Between a robot's hull and each of its two battery hatches, this part keeps out rain and mud. The hull's opening is 212 mm long and tapers from 282 to 228 mm in width, the hatch's seat reaches about 20 mm beyond it all round, and eight screws pass through that rim inside steel spacers 12 mm across, which hold hatch and hull exactly 1.6 mm apart. The upper edge has no screws: it slides under three hooks on the hull, which hold it down to the same gap. Both faces are painted sheet with some welding distortion, technicians open the hatch often, and 60 are needed a year.

The spacers fix the gap, so what remains to choose is how soft and how thick the seal is. A soft closed-cell EPDM foam follows wavy welded sheet without bowing the hatch, takes up no water, and recovers after opening. At 2.4 mm it is squeezed by a third to fill the 1.6 mm gap, at about 0.05 MPa. Over some 20,500 mm² of rim that is about 1 kN, little for eight screws and three hooks.

I cut it as one closed frame, since joints at the corners are where such seals leak. Its inner edge follows the opening. The holes are 12.4 mm, so that the foam lies round the spacers and never gets under them, where it would spoil the gap. The narrowest foam beside a hole is about 3 mm, at the lower edge.

A laser cuts it from sheet without a die.

CAD program (FreeCAD, mm):

```python
"""Hatch gasket. y runs down the hatch's slope, so the lower edge is at y = 263.

The foam is drawn unsqueezed, centred on the gap between the hull at z = 0 and the hatch at z = 1.6.
"""

import math
import FreeCAD as App
import Part
from FreeCAD import Vector

GASKET_SHEET, GASKET = 2.4, 1.6  # closed-cell EPDM foam as cut, and squeezed by a third, which takes 0.05 MPa
SQUEEZE = ((GASKET - GASKET_SHEET) / 2, (GASKET + GASKET_SHEET) / 2)


def grid(us, vs):
    return [(u, v) for u in us for v in vs]


def both(*sizes):
    return [side * size for size in sizes for side in (1, -1)]


NOSE_X = 135
HATCH_EDGE = [(166, 12, 6), (135, 274, 6)]
HATCH_OPENING = [(141, 32, 16), (114, 244, 16)]
HATCH_KNOBS = grid(both(80), [254])
HATCH_SIDE_SCREWS = grid(both(150), [56]) + grid(both(137), [150]) + grid(both(125), [244])
HATCH_SCREWS = HATCH_SIDE_SCREWS + HATCH_KNOBS


def outline(points, z):
    """A closed face at height z through corners (x, y, radius)."""
    corners = []
    for before, here, after in zip(points[-1:] + points[:-1], points, points[1:] + points[:1]):
        corner, size = Vector(here[0], here[1], z), here[2]
        back = (Vector(before[0], before[1], z) - corner).normalize()
        on = (Vector(after[0], after[1], z) - corner).normalize()
        half = back.getAngle(on) / 2
        setback = size / math.tan(half)
        crown = corner + (back + on).normalize() * (size / math.sin(half) - size)
        corners.append((corner + back * setback, crown, corner + on * setback))
    edges = []
    for (start, crown, end), following in zip(corners, corners[1:] + corners[:1]):
        edges.append(Part.Arc(start, crown, end).toShape())
        edges.append(Part.LineSegment(end, following[0]).toShape())
    return Part.Face(Part.Wire(edges))


def mirrored(half):
    """A whole outline from its half, mirrored about the y axis."""
    return list(half) + [(-x, y, r) for x, y, r in reversed(half)]


def pad(points, start, end):
    """Extrudes an outline along z."""
    return outline(points, start).extrude(Vector(0, 0, end - start))


def rounds(centres, d, start, end):
    return [Part.makeCylinder(d / 2, end - start, Vector(x, y, start)) for x, y in centres]


gasket = pad(mirrored([HATCH_EDGE[0], (NOSE_X, 263, 6)]), *SQUEEZE)
gasket = gasket.cut(pad(mirrored(HATCH_OPENING), *SQUEEZE))
gasket = gasket.cut(rounds(HATCH_SCREWS, 12.4, *SQUEEZE))

result = gasket
Part.show(result)
```
